The operator opens this cap dozens of times a day, with wet gloves, to pour pesticide into a drone's tank. It must seal when the drone tilts, but let air in as the pump empties the tank.

From the tank's deck as datum: the neck ends at 21 mm and carries a right-handed thread, 106 mm over the crests, 4 mm pitch, 1 mm high, with two turns that start at 10 mm. At the deck the neck has a flange 110 mm across and 2 mm thick. A sponge ring, 106.8 outside, 94 inside and 3 thick, lies on the neck's end and wants 0.9 mm of squeeze; it should stay with the cap. A rubber duckbill valve snaps into a 6 mm hole through 2.5 mm of material. About 75 mm above the deck is free. 2,000 a year.

Wet gloves need something to hold, so the cap is 114 mm across with 12 shallow scallops round the rim.

I mould it in PP, which resists the chemicals and is flexible enough for a simple tool. The inside thread stands less than 1 mm into the bore, under 2 % of its radius, so the cap can be pushed off the core without an unscrewing mechanism. Two turns are enough.

The skirt is 17 mm deep and ends above the neck's flange. The sponge ring is wider than the thread's crests. Once pushed in behind them it stays in the cap.

The valve sits in a boss in the middle, raised by 2.5 mm, with exactly the 2.5 mm of material that it grips. Three low ribs run from the boss to the rim and stiffen the 2.5 mm top.

The part in FreeCAD (millimetres):

```python
"""Filler cap. z = 0 at the face that presses the seal."""

import math
import FreeCAD as App
import Part
from FreeCAD import Vector

BEAD, BEAD_BITE, BEAD_TURNS = 1, 0.62, 2  # height, overlap and turns of a moulded thread. An inside one strips off its core, which limits the overlap
BEAD_PLAY, BORE_PLAY, BORE_DRAFT = 0.25, 0.1, 1  # a side: on the flanks, and at the floor of the threaded bore
TANK_TOP = 288
FILLER_D = 106
FILLER_H = 21
FILLER_PITCH = 4
NECK_THREAD = 10  # where it starts, above the tank's face
CAP_D = 114
CAP_WALL = 2.5
CAP_SKIRT = 17
CAP_SCALLOPS = 12
SPONGE_T, SPONGE_SQUEEZE = 3, 0.9  # the filler's seal is pushed into its cap, behind the thread
O = Vector(0, 0, 0)
Z = Vector(0, 0, 1)


def slope(angle):
    return math.tan(math.radians(angle))


def polygon(points):
    """A closed wire through the points."""
    return Part.makePolygon([*points, points[0]])


def flat(points):
    """A face through (x, z) points of the XZ plane."""
    return Part.Face(polygon([Vector(x, 0, z) for x, z in points]))


def revolved(profile, angle=0):
    """(radius, height) points revolved about the z axis, starting at an angle from the x axis."""
    return flat(profile).revolve(O, Z, 360).rotated(O, Z, angle)


def rib(r0, r1, angle, z0, z1, thick, draft):
    """A radial rib from r0 to r1; draft narrows it on the way up."""
    def outline(z, by):
        side = thick / 2 - by
        return polygon([Vector(r0 + by, -side, z), Vector(r1 - by, -side, z), Vector(r1 - by, side, z), Vector(r0 + by, side, z)])

    solid = Part.makeLoft([outline(z0, 0), outline(z1, (z1 - z0) * slope(draft))], True, True)
    return solid.rotated(O, Z, angle)


def thread_ridge(d, pitch, start, turns=BEAD_TURNS):
    """A moulded right-handed inside thread about the z axis, with 60 degree flanks and blunt ends on the x axis. Its crest is drafted."""
    middle, height = (d - BEAD_BITE) / 2, BEAD_BITE / 2
    half_width = lambda out: pitch / 4 - (BEAD_PLAY / 2 + out) * slope(30)
    foot, lean = height - BEAD - 0.2, 0.03
    section = polygon([Vector(middle - out, 0, s * half_width(out)) for out, s in ((foot, -1), (height - lean, -1), (height, 1), (foot, 1))])
    helix = Part.Wire(Part.makeHelix(pitch, pitch, middle).Edges)
    turn = helix.makePipeShell([section], True, True)
    return [turn.translated(Vector(0, 0, start + n * pitch)) for n in range(turns)]


CAP_SEAT_Z = TANK_TOP + FILLER_H + SPONGE_T - SPONGE_SQUEEZE
VENT_D, VENT_BOSS_D = 6, 28

r, bore, top = CAP_D / 2, FILLER_D / 2 + BORE_PLAY, CAP_WALL

# outside
cap = revolved([(0, -CAP_SKIRT), (r, -CAP_SKIRT), (r - 0.4, top + 0.5), (r - 1.9, top + 2), (r - 4, top + 2), (r - 5, top),
                (VENT_BOSS_D / 2 + 0.5, top), (VENT_BOSS_D / 2, 2 * top), (0, 2 * top)])

# threaded bore, recess under the boss and vent
cap = cap.cut(revolved([(0, -CAP_SKIRT), (bore + CAP_SKIRT * slope(BORE_DRAFT), -CAP_SKIRT), (bore, 0), (VENT_BOSS_D / 2 - 2, 0),
                        (VENT_BOSS_D / 2 - 2.5, top), (VENT_D / 2, top), (VENT_D / 2, 2 * top), (0, 2 * top)], -75))

# ribs
cap = cap.multiFuse([rib(VENT_BOSS_D / 2 - 1, r - 3.5, 30 + 120 * n, top, top + 1.5, 5, 15) for n in range(3)])

# scallops for the grip, narrower at their floor
scallop = Part.makeCone(30 - CAP_SKIRT * slope(1.2), 30, CAP_SKIRT, Vector(r + 28, 0, top + 2 - CAP_SKIRT))
cap = cap.cut([scallop.rotated(O, Z, 360 * n / CAP_SCALLOPS) for n in range(CAP_SCALLOPS)])

# thread
cap = cap.multiFuse(thread_ridge(FILLER_D, FILLER_PITCH, TANK_TOP - CAP_SEAT_Z + NECK_THREAD - FILLER_PITCH / 2))

result = cap
Part.show(result)
```
